Floor and side walls of a rack-mounted controller box, carrying its contents. Datum in mm: x from the middle, y back from the front panel's rear face, z up from its lower edge.
- Front panel: M4 studs x ±107, z 19.5/30.5; lamps z 8.5–13.5; switch to x −100.1.
- Rear panel, y 173.5–175: M3 y 166.5, z 10/22 each side; M3 x −61/9, z 8.7.
- Cover, flush at z 42.8: M3 y 30/145, z 34.8 each side.
- Supply plate: M4 x −59.5/2.5, y 48/162.
- Control board, underside z 8.8: M3 x 21/103, y 58.1/154.1.
- M4 earth points (x,y): −103,72; −70,27; −40,161. Clip points: −81,80; 20,41.5; 64,41.
- Rack opening 236.6 wide; nothing below z 0.
- 100 N down at the rear edge and 21 N weight, held by the front studs alone.
- Plugs press on the rear panel with 60 N.
- Cooling air for 9 W; finger-safe.
- 60 a year.

The rear load makes 19.3 Nm at the front studs, and that shapes this part. I fold it from 1.52 mm DC01 steel, laser cut and press braked, which needs no tool of its own at 60 a year.

Each side ends in a tab 22 mm high that takes two studs. The floor's front lip bears on the panel below them, so each tab is pulled with about 450 N. The lip stops at z 7.8, 0.7 mm under the lamps. The tabs stop 1.4 mm short of the switch.

A rear lip, 82 mm wide, backs the rear panel against pushed plugs. The side holes are countersunk, so that at 232 mm wide the body passes the opening with 2.3 mm a side. Six slots low in each side, 2.5 mm wide, let air in and keep fingers out.

Tabs and front lip are bent first and the sides last. The lower front corners are relieved by 3 x 4 mm so that the sides' punch clears them.

CAD program (CadQuery, mm):

```python
"""Tray."""

import math

import cadquery as cq

PANEL_H = 43.6
MID = PANEL_H / 2
BODY_W, BODY_H, DEPTH = 232, 42, 175
SHEET, BEND_R, RELIEF = 1.52, 1.3, 1.6
BEND = BEND_R + SHEET
BOTTOM, TOP = MID - BODY_H / 2, MID + BODY_H / 2
SIDES = (-1, 1)
CLINCH_HOLE = 4.2
SINK_D, SIDE_HOLE = 6.3, 4.2  # ISO 15065 for M3; the side screws lie flush to pass the rack's rails
LIP_W, LIP_H = 221, 7  # the floor's front flange ends below the lamps
TAB_W, TAB_H, TAB_Z = 22, 14.5, 25  # the sides' front flanges, by which the case hangs in its rack
CORNER_L, CORNER_H = 3, 4  # the lower front corners are relieved, so that the sides' punch clears tabs and lip
TAB_STUDS, TAB_STUD_HOLE = [(a * 107, TAB_Z + b * 5.5) for a in SIDES for b in SIDES], 5.5  # nuts at 1.5 Nm
COVER_SCREWS = [(y, TOP - 8) for y in (30, DEPTH - 30)]  # y, z on each side
EAR_Z = 16
REAR_SCREWS = [(DEPTH - 8.5, EAR_Z + s * 6) for s in SIDES]  # y, z on each side
VENT_PITCH = (30, 6)
VENT_SIZE = (26, 2.5)
INTAKE_Z, INTAKES = 14, (3, 2)  # air enters low in both sides and leaves high at the back
BACK_LIP_X, BACK_LIP_W, BACK_LIP_H = -26, 82, 14  # the floor's rear flange backs the rear panel against the push of the plugs
BACK_SCREWS = [(BACK_LIP_X + s * 35, 8.7) for s in SIDES]
EARTH_AT = [(-103, 72, 80), (-70, 27, 0), (-40, 161, 0)]  # floor studs of inlet, supply and rear panel: x, y, angle of the lead
POWER_CLIP_D, LAMP_CLIP_D = 5, 4
CLIPS_AT = [(-91.5, 80, 0, POWER_CLIP_D), (20, 31, 90, POWER_CLIP_D), (64, 31, 90, LAMP_CLIP_D)]  # mains, 24 V, lamps: x, y, angle, bore
CLIP_REACH = 8  # from the bore's wall to the stud
SUPPLY_AT = (-28.5, 105)
PLATE_HOLES = (114, 62)
STANDOFF_D = 5.4
BOARD_L = 120
BOARD_HOLES = [(s * 41, y) for s in SIDES for y in (-55, 41)]
PORT_FLANGE = 0.4
BOARD_AT = (62, DEPTH - SHEET - PORT_FLANGE - BOARD_L / 2)
UP = (0, 0, 1)
FRONT = (0, -1, 0)
BACK = (0, 1, 0)


def flange(corner, out, up, width, height):
    """A square bend with its leg; corner is the middle of the outside corner line."""
    c = math.sqrt(0.5)
    return (
        cq.Workplane(cq.Plane(corner, out, cq.Vector(out).cross(cq.Vector(up))))
        .moveTo(-BEND, 0)
        .threePointArc((-BEND + BEND * c, BEND - BEND * c), (0, BEND))
        .lineTo(0, height)
        .lineTo(-SHEET, height)
        .lineTo(-SHEET, BEND)
        .threePointArc((-BEND + BEND_R * c, BEND - BEND_R * c), (-BEND, SHEET))
        .close()
        .extrude(width / 2, both=True)
    )


def notch(corner, out, up, width):
    """The room for a flange that lies flush with an edge, with a round-ended relief at each end."""
    return (
        cq.Workplane(cq.Plane(corner, out, up))
        .rect(2 * BEND, width)
        .extrude(SHEET)
        .rarray(1, width + RELIEF, 1, 2)
        .slot2D(2 * (BEND + RELIEF), RELIEF)
        .extrude(SHEET)
    )


# x, y on the floor
BOARD_SEATS = [(BOARD_AT[0] + x, BOARD_AT[1] + y) for x, y in BOARD_HOLES]
PLATE_SEATS = [
    (SUPPLY_AT[0] + a * PLATE_HOLES[1] / 2, SUPPLY_AT[1] + b * PLATE_HOLES[0] / 2)
    for a in SIDES
    for b in SIDES
]
CLIP_SEATS = [
    (
        x + (CLIP_REACH + d / 2) * math.cos(math.radians(turn)),
        y + (CLIP_REACH + d / 2) * math.sin(math.radians(turn)),
    )
    for x, y, turn, d in CLIPS_AT
]
EARTH_SEATS = [(x, y) for x, y, _ in EARTH_AT]

tray = cq.Workplane(origin=(0, DEPTH / 2, BOTTOM)).box(
    BODY_W - 2 * BEND, DEPTH, SHEET, centered=(True, True, False)
)
for corner, out, width, height in (
    ((0, 0, BOTTOM), FRONT, LIP_W, LIP_H),
    ((BACK_LIP_X, DEPTH - SHEET, BOTTOM), BACK, BACK_LIP_W, BACK_LIP_H),
):
    tray = tray.cut(notch(corner, out, UP, width)).union(flange(corner, out, UP, width, height))

for s in SIDES:
    tab_corner = (s * BODY_W / 2, 0, TAB_Z)
    relief = (
        cq.Workplane("YZ", origin=(s * BODY_W / 2, 0, BOTTOM))
        .rect(2 * CORNER_L, 2 * CORNER_H)
        .extrude(-s * (BODY_W - LIP_W) / 2)
        .edges("|X")
        .fillet(RELIEF / 2)
    )
    tray = (
        tray.union(flange((s * BODY_W / 2, DEPTH / 2, BOTTOM), (s, 0, 0), UP, DEPTH, BODY_H))
        .cut(notch(tab_corner, FRONT, (-s, 0, 0), TAB_W))
        .union(flange(tab_corner, FRONT, (-s, 0, 0), TAB_W, TAB_H))
        .cut(relief)
    )

tray = tray.cut(
    cq.Workplane("XZ").pushPoints(TAB_STUDS).circle(TAB_STUD_HOLE / 2).extrude(-SHEET)
)
tray = tray.cut(
    cq.Workplane("XZ", origin=(0, DEPTH - SHEET, 0))
    .pushPoints(BACK_SCREWS)
    .circle(CLINCH_HOLE / 2)
    .extrude(SHEET)
)
tray = tray.cut(
    cq.Workplane("YZ", origin=(0, DEPTH / 2, INTAKE_Z))
    .rarray(*VENT_PITCH, *INTAKES)
    .slot2D(*VENT_SIZE)
    .extrude(BODY_W, both=True)
)
for s in SIDES:
    side = cq.Workplane(cq.Plane((s * BODY_W / 2, 0, 0), (0, s, 0), (s, 0, 0)))
    tray = (
        tray.copyWorkplane(side)
        .pushPoints([(s * y, z) for y, z in COVER_SCREWS + REAR_SCREWS])
        .cskHole(SIDE_HOLE, SINK_D, 90, depth=SHEET)
    )
for seats, d in ((BOARD_SEATS, STANDOFF_D), (PLATE_SEATS + CLIP_SEATS + EARTH_SEATS, 4)):
    tray = tray.cut(
        cq.Workplane(origin=(0, 0, BOTTOM)).pushPoints(seats).circle(d / 2).extrude(SHEET)
    )

result = tray
```
